Upper half of an oil-filled gearbox, split through its shafts. Datum: middle of the split face; x along the shafts, y across, z up.

1. The lower half's face is 220 x 450 mm. M10 threads: x = -100, y = -205, -35, 78, 192; x = 100, y = -175, -35, 78, 192. Dowels of 8 mm: (60, -217), (-60, 217).
2. Bearings of 62, 72 and 85 mm lie at y = 130, 22 and -98. Caps close them at x = ±110, with M8 screws on circles of 80, 90 and 103 mm, at 45 degrees.
3. The 85 mm bearing at +x lifts with up to 17 kN.
4. Inside, a wheel of 93 mm radius turns at y = -98. A fork reaches z = 100 on a 16 mm rail at y = 130, z = 82. An M6 set screw from above holds the rail at x = 97, and caps pressed into both ends of its bore keep the oil in.
5. A 16 mm shaft with an O-ring enters from inside through the +y wall, whose inner face is y = 200, at x = 13, z = 33. Two 8 mm stop pins stand 56 mm from it, 46.6 degrees either side of upright.
6. It carries a breather, M16 x 1.5, and an M10 lifting eye.
7. 40 a year.

Bearing seats, bosses and an oil-tight box in one piece call for a casting. At 40 a year I use iron cast round foam patterns, which need no core boxes. The walls are 10 mm, and the room is 105 mm high, 5 mm above the fork.

The 17 kN lift falls mainly on the two M10 screws beside that bearing, at y = -175 and -35. The bearing lies nearer the second, so they bear 7.65 and 9.35 kN: about 132 and 161 MPa on 58 mm². All eight screws pass through bosses 40 mm high, close to the seats, so the flange isn't bent.

The shifter's wall is thickened to 25 mm round the shaft and its O-ring; the stop pins sit in the plain 10 mm wall. Since the O-ring enters from inside, that mouth has a slim cone, 3 mm long at 14 degrees, which squeezes the ring without cutting it.

The split face is milled first. The cover is then dowelled to its case, and the bearing seats are finished through both halves, so that they are round and in line.

CAD program (FreeCAD, mm):

```python
"""Gear cover."""

from math import asin, cos, degrees, radians, sin, tan

import FreeCAD as App
import Part
from FreeCAD import Vector


def polar(r, angle):
    return r * cos(radians(angle)), r * sin(radians(angle))


SIDES = (-1, 1)
MODULE = 3
HIGH_TEETH = (36, 36)
FINAL_TEETH = (20, 60)
INPUT_Y = 130
LAY_Y = INPUT_Y - MODULE * sum(HIGH_TEETH) / 2
OUTPUT_Y = LAY_Y - MODULE * sum(FINAL_TEETH) / 2
ROOM_X = 80
ROOM_Y = 200
ROOM_UP = 105
CASE_WALL = 10
CASE_X, CASE_Y, CASE_FLANGE_T, CASE_BEAM_H = 110, 225, 14, 40
CASE_BOLTS = [(s * 100, y) for s, first in zip(SIDES, (-205, -175)) for y in (first, -35, 78, 192)]
CASE_DOWELS = [(60, -217), (-60, 217)]
CASE_SEAT_D = 18
CAP_THREAD_L = 17
DOWEL_D = 8
INPUT_BEARING, LAY_BEARING, OUTPUT_BEARING = (25, 62, 17), (35, 72, 17), (45, 85, 19)  # 6305, 6207, 6209
GEAR_SHAFTS = [(INPUT_Y, INPUT_BEARING), (LAY_Y, LAY_BEARING), (OUTPUT_Y, OUTPUT_BEARING)]
CAP_CIRCLE_OVER, CAP_RIM_OVER = 18, 36  # over the bearing's outside
SHIFT = 56
WHEEL_X = 48
GROOVE_W = 14
FORK_RAIL_D = 16
FORK_RAIL_Z = 82
FORK_RAIL_L = 206
FORK_X = WHEEL_X - GROOVE_W / 2
RAIL_SCREW_X = FORK_RAIL_L / 2 - 6
RAIL_BOSS_R = 20
CRANK_R = 56
CRANK_W = 24
CRANK_SWING = degrees(asin(SHIFT / 2 / CRANK_R))
CRANK_STOP_D = 8
CRANK_STOPS = [polar(CRANK_R, 90 + s * (CRANK_SWING + degrees(asin((CRANK_W + CRANK_STOP_D) / 2 / CRANK_R)))) for s in (1, -1)]
SHIFT_X, SHIFT_Z, SHIFT_SHAFT_D = FORK_X - SHIFT / 2, 33, 16
SEAL_LEAD_L, SEAL_LEAD_ANGLE = 3, 14  # lead-in for the shift shaft's O-ring; the cutter is one degree flatter than ISO 3601-2
SEAL_LEAD_D = SHIFT_SHAFT_D + 2 * SEAL_LEAD_L * tan(radians(SEAL_LEAD_ANGLE))
BREATHER_AT = (-45, -40)
CASE_EYE_AT = (65, 0)
PORT_D = 16
PORT_BOSS = 4
PORT_BOSS_D = 30
BREATHER_Z = ROOM_UP + CASE_WALL + PORT_BOSS
WAYS = {"+x": Vector(1, 0, 0), "-x": Vector(-1, 0, 0), "+y": Vector(0, 1, 0),
        "-y": Vector(0, -1, 0), "-z": Vector(0, 0, -1)}


def bolt_circle(d, count, start=0):
    return [polar(d / 2, start + k * 360 / count) for k in range(count)]


def spread(points, z):
    return [Vector(x, y, z) for x, y in points]


PITCH = {3: 0.5, 4: 0.7, 5: 0.8, 6: 1, 8: 1.25, 10: 1.5, 12: 1.75, 16: 2, 20: 2.5}
CLEARANCE = {3: 3.4, 4: 4.5, 5: 5.5, 6: 6.6, 8: 9, 10: 11, 12: 13.5, 16: 17.5}


def drill(shape, places, way, d, depth):
    """Holes that start at the places and run that way into the shape."""
    return shape.cut([Part.makeCylinder(d / 2, depth, place, WAYS[way]) for place in places])


def tap_blind(shape, places, way, m, depth):
    """A blind thread, its core hole two pitches deeper."""
    core, core_depth = m - PITCH[m], depth + 2 * PITCH[m]
    shape = drill(shape, places, way, m, depth)
    return drill(shape, places, way, core, core_depth)


def rounded(w, h, r, height, x=0, y=0):
    """A block on the split face with its upright edges rounded."""
    block = Part.makeBox(w, h, height, Vector(x - w / 2, y - h / 2, 0))
    return block.makeFillet(r, [e for e in block.Edges if e.BoundBox.ZLength > height / 2])


def fillet_top(block, r, height):
    return block.makeFillet(r, [e for e in block.Edges if e.CenterOfMass.z > height - 0.01])


def cap_screws(bearing):
    return bolt_circle(bearing[1] + CAP_CIRCLE_OVER, 4, 45)


def bearing_hub(y, r):
    """The half round above the split face, right across the case."""
    start, top, end = Vector(-CASE_X, y - r, 0), Vector(-CASE_X, y, r), Vector(-CASE_X, y + r, 0)
    outline = Part.Wire([Part.Arc(start, top, end).toShape(), Part.LineSegment(end, start).toShape()])
    return Part.Face(outline).extrude(Vector(2 * CASE_X, 0, 0))


def case_half(room, height):
    """The upper half of the case as cast, and its core."""
    shell = fillet_top(rounded(2 * (ROOM_X + CASE_WALL), 2 * (ROOM_Y + CASE_WALL), 16, height), 6, height)
    flange = rounded(2 * CASE_X, 2 * CASE_Y, 14, CASE_FLANGE_T)
    beams = [rounded(CASE_X - ROOM_X, 24, 6, CASE_BEAM_H, x * 0.95, y) for x, y in CASE_BOLTS]
    hubs = [bearing_hub(y, (bearing[1] + CAP_RIM_OVER) / 2) for y, bearing in GEAR_SHAFTS]
    half = shell.multiFuse([flange] + beams + hubs).removeSplitter()
    core = fillet_top(rounded(2 * ROOM_X, 2 * ROOM_Y, 6, room), 4, room)
    return half, core


def cap_threads(side):
    return [Vector(side * CASE_X, y + u, v) for y, bearing in GEAR_SHAFTS for u, v in cap_screws(bearing) if v > 0]


def case_bores(shape):
    for y, bearing in GEAR_SHAFTS:
        shape = drill(shape, [Vector(CASE_X, y, 0)], "-x", bearing[1], 2 * CASE_X)
    for s in SIDES:
        shape = tap_blind(shape, cap_threads(s), "-x" if s > 0 else "+x", 8, CAP_THREAD_L)
    return shape


def gear_cover_casting():
    half, core = case_half(ROOM_UP, ROOM_UP + CASE_WALL)
    bosses = [
        Part.makeCylinder(RAIL_BOSS_R, 2 * CASE_X, Vector(-CASE_X, INPUT_Y, FORK_RAIL_Z), WAYS["+x"]),
        Part.makeCylinder(22, CASE_Y - ROOM_Y, Vector(SHIFT_X, ROOM_Y, SHIFT_Z), WAYS["+y"]),
    ]
    for place in spread([BREATHER_AT, CASE_EYE_AT], BREATHER_Z - PORT_BOSS):
        bosses.append(Part.makeCylinder(PORT_BOSS_D / 2, PORT_BOSS, place))
    return half.multiFuse(bosses).removeSplitter().cut(core)


shift = Vector(SHIFT_X, CASE_Y, SHIFT_Z)
cover = gear_cover_casting()
cover = case_bores(cover)
cover = drill(cover, spread(CASE_BOLTS, CASE_BEAM_H), "-z", CLEARANCE[10], CASE_BEAM_H)
cover = drill(cover, spread(CASE_BOLTS, CASE_BEAM_H + CASE_SEAT_D), "-z", CASE_SEAT_D, CASE_SEAT_D)
cover = drill(cover, spread(CASE_DOWELS, CASE_FLANGE_T), "-z", DOWEL_D, CASE_FLANGE_T)
cover = drill(cover, [Vector(CASE_X, INPUT_Y, FORK_RAIL_Z)], "-x", FORK_RAIL_D, 2 * CASE_X)
cover = drill(cover, [Vector(RAIL_SCREW_X, INPUT_Y, FORK_RAIL_Z + RAIL_BOSS_R)], "-z", 6, RAIL_BOSS_R)
cover = drill(cover, [shift], "-y", SHIFT_SHAFT_D, CASE_Y - ROOM_Y)
# the shaft comes from inside, with its O-ring on
cover = cover.cut(Part.makeCone(SEAL_LEAD_D / 2, SHIFT_SHAFT_D / 2, SEAL_LEAD_L, Vector(SHIFT_X, ROOM_Y, SHIFT_Z), WAYS["+y"]))
cover = drill(cover, [shift + Vector(u, 0, v) for u, v in CRANK_STOPS], "-y", CRANK_STOP_D, CASE_Y - ROOM_Y)
cover = drill(cover, [Vector(*BREATHER_AT, BREATHER_Z)], "-z", PORT_D, CASE_WALL + PORT_BOSS)
cover = drill(cover, [Vector(*CASE_EYE_AT, BREATHER_Z)], "-z", 10, CASE_WALL + PORT_BOSS)  # M10 for the lifting eye

result = cover.removeSplitter()
Part.show(result)
```
